One end of a moving cylinder has to be closed round a fixed rod. The closure travels with the cylinder, 24 mm each way. Positions in mm along the axis from the gripper's centre, cylinder closed.
- Cylinder: bore 15.975; widened to 18 up to X 11.
- Two 2 mm pins cross it 6 mm either side of the axis; they hold the closure by a face at 9.96.
- Rod: 7 diameter. It must carry no side load.
- Rod flange at 7.8, with two screw heads, 3.8 across, 6.7 from the axis, reaching 9.8. The flange backs the closure as it is pressed in, but must not be struck in use.
- Inner face at 13.6, where it meets a rubber stop at full stroke.
- Seals: 14 × 1 outside, 7 × 1.5 on the rod.
- 8 bar, 130 N; end blow estimated at 400 N. 1,200 a year.

The rod must float, so the bore is 7.2 mm, 0.1 mm clear all round, and only the O-ring touches it. If the rod does touch, phosphor bronze will not seize on it. Spigot, bore and both grooves are turned in one chucking, which keeps the two seals concentric.

A collar of 17.8 × 1 mm sits against the step at 11 mm. The pins bear on its other side, so it is held both ways. Its edge is chamfered, and the pins draw it home as they enter.

A 9 mm nose reaches between the screw heads with 0.3 mm to spare. It ends 0.1 mm short of the rod's flange: near enough to be backed during assembly, yet clear when the cylinder closes.

The outer seal lies still and is squeezed by 20 percent, the sliding one by 12. The outer groove lies beyond the collar, away from the pins.

CAD program (CadQuery, mm):

```python
"""Gland, from its nose, which stands 7.9 mm from the gripper's centre; z points into the cylinder."""

import cadquery as cq

EDGE, FINE_EDGE = 0.3, 0.2  # broken edges and lead-ins; the same on thin walls
PLAY = 0.04
COAT = 0.025  # hard anodising; half of it grows outward, so a bore or slot closes by this much
ONE_COAT_PLAY = PLAY + COAT
BORE_D = 16
GROOVE_DEPTH, GROOVE_W = {1: 0.8, 1.5: 1.32}, {1: 1.3, 1.5: 2}
GLAND_L, GLAND_BORE = 5.7, 7.2  # the rod floats in it and takes no side load
NOSE_D, NOSE_L, COLLAR_D, COLLAR_L = 9, 2.1, 17.8, 1
GLAND_SEAL_AT, ROD_SEAL_AT = 4.3, 3.8
ROD_D = 7


def groove(inner, outer, width, at):
    """A ring groove about z, between two diameters, with its middle at height at."""
    return (
        cq.Workplane("XY", origin=(0, 0, at - width / 2))
        .circle(outer / 2)
        .circle(inner / 2)
        .extrude(width)
    )


gland = (
    cq.Workplane("XY")
    .circle(NOSE_D / 2)
    .extrude(NOSE_L)
    .faces(">Z")
    .workplane()
    .circle(COLLAR_D / 2)
    .extrude(COLLAR_L)
    .faces(">Z")
    .workplane()
    .circle((BORE_D - ONE_COAT_PLAY) / 2)
    .extrude(GLAND_L - NOSE_L - COLLAR_L)
)

# lead-ins for the pins and the bore
gland = gland.edges(cq.selectors.RadiusNthSelector(-1)).edges("<Z").chamfer(EDGE)
gland = gland.faces(">Z").edges().chamfer(EDGE)

gland = gland.faces(">Z").workplane().hole(GLAND_BORE)
gland = gland.faces("<Z or >Z").edges(cq.selectors.RadiusNthSelector(0)).chamfer(FINE_EDGE)

gland = gland.cut(groove(BORE_D - 2 * GROOVE_DEPTH[1], BORE_D, GROOVE_W[1], GLAND_SEAL_AT))
gland = gland.cut(groove(ROD_D, ROD_D + 2 * GROOVE_DEPTH[1.5], GROOVE_W[1.5], ROD_SEAL_AT))

result = gland
```
